- Rubber-like guard where a breathing hose meets a diver's mouthpiece unit: it spares the hose a sharp bend and covers the nuts.
- Datum: the end face of the unit's round boss, 27.6 mm across. Along the hose come:
  - to 18.5 mm: two nuts, up to 19.6 mm over their corners
  - 19.6 to 38.5 mm: a metal ferrule, 13.6 mm
  - beyond: braided hose, 12 mm
- Must slide back along the hose so that spanners reach the nuts, then stay put when pushed home.
- The hose swings with every turn of the head.
- Gripped by wet or gloved hands.
- Sea water from 4 °C, sunlight.
- Quantity: 5,000 a year.

The hose would kink first where it leaves the stiff ferrule, so the sleeve runs on over 23 mm of bare hose. It is EPDM, which stands sun and sea water, moulded round a stepped core.

- **Bore:** 19.8 mm over the nuts, a cone, 14 mm over the ferrule, then 11.7 mm on the 12 mm hose. Only that last step grips, so the sleeve slides back for the spanner and still stays where it is pushed. Every step narrows the same way, so the core pulls out from the wide end.
- **Outside:** 24.5 mm at the boss, narrowing in a smooth curve to 18 mm at the free end, so the stiffness falls off along the hose.
- **Length:** 61.3 mm, starting 0.2 mm from the boss.
- **Grip:** four shallow recesses, 1 mm deep, for the fingers. They leave about 1.3 mm of rubber over the nuts.

The part in CadQuery (millimetres):

```python
"""Long sleeve.

Z is the hose's axis: the end face of the boss is at z = -40.5, and the hose runs from it towards -Z.
Y runs from front to back and X between top and bottom, as the diver wears it.
"""

import cadquery as cq

LEFT_END = -40.5
HOSE_D = 12
TAIL_LENGTH = 19
SWIVEL_TAIL = -60
LONG_END = -102
LONG_D = 24.5

start = LEFT_END - 0.2


def barrel(inset):
    return (
        cq.Workplane("XZ")
        .moveTo(LONG_D / 2 - inset, start)
        .spline([(11.5 - inset, -76), (9 - inset, LONG_END)], includeCurrent=True)
        .lineTo(0, LONG_END)
        .lineTo(0, start)
        .close()
        .revolve(360, (0, 0, 0), (0, 1, 0))
    )


head, foot = start - 8, LONG_END + 6.5
middle = (head + foot) / 2

# front and back: round at both ends, waisted between
waisted = (
    cq.Workplane("XZ")
    .moveTo(-3.5, head)
    .threePointArc((0, head + 3.8), (3.5, head))
    .threePointArc((1.9, middle), (3.5, foot))
    .threePointArc((0, foot - 3.8), (-3.5, foot))
    .threePointArc((-1.9, middle), (-3.5, head))
    .close()
    .extrude(LONG_D, both=True)
)

# top and bottom: a long drop
drop = (
    cq.Workplane("YZ")
    .moveTo(-6.5, head)
    .threePointArc((0, head + 4.5), (6.5, head))
    .spline([(6, head - 22), (0.8, foot + 6)], includeCurrent=True)
    .lineTo(-0.8, foot + 6)
    .spline([(-6, head - 22), (-6.5, head)], includeCurrent=True)
    .close()
    .extrude(LONG_D, both=True)
)

flutes = waisted.union(drop).cut(barrel(1))

bore = (
    cq.Workplane("XZ")
    .polyline(
        [
            (0, start),
            (19.8 / 2, start),
            (19.8 / 2, SWIVEL_TAIL),
            (14 / 2, SWIVEL_TAIL - 4),
            (14 / 2, SWIVEL_TAIL - TAIL_LENGTH - 0.5),
            ((HOSE_D - 0.3) / 2, SWIVEL_TAIL - TAIL_LENGTH - 0.5),
            ((HOSE_D - 0.3) / 2, LONG_END),
            (0, LONG_END),
        ]
    )
    .close()
    .revolve(360, (0, 0, 0), (0, 1, 0))
)

sleeve = barrel(0).faces("<Z").edges().fillet(2).cut(flutes).cut(bore)

result = sleeve
```
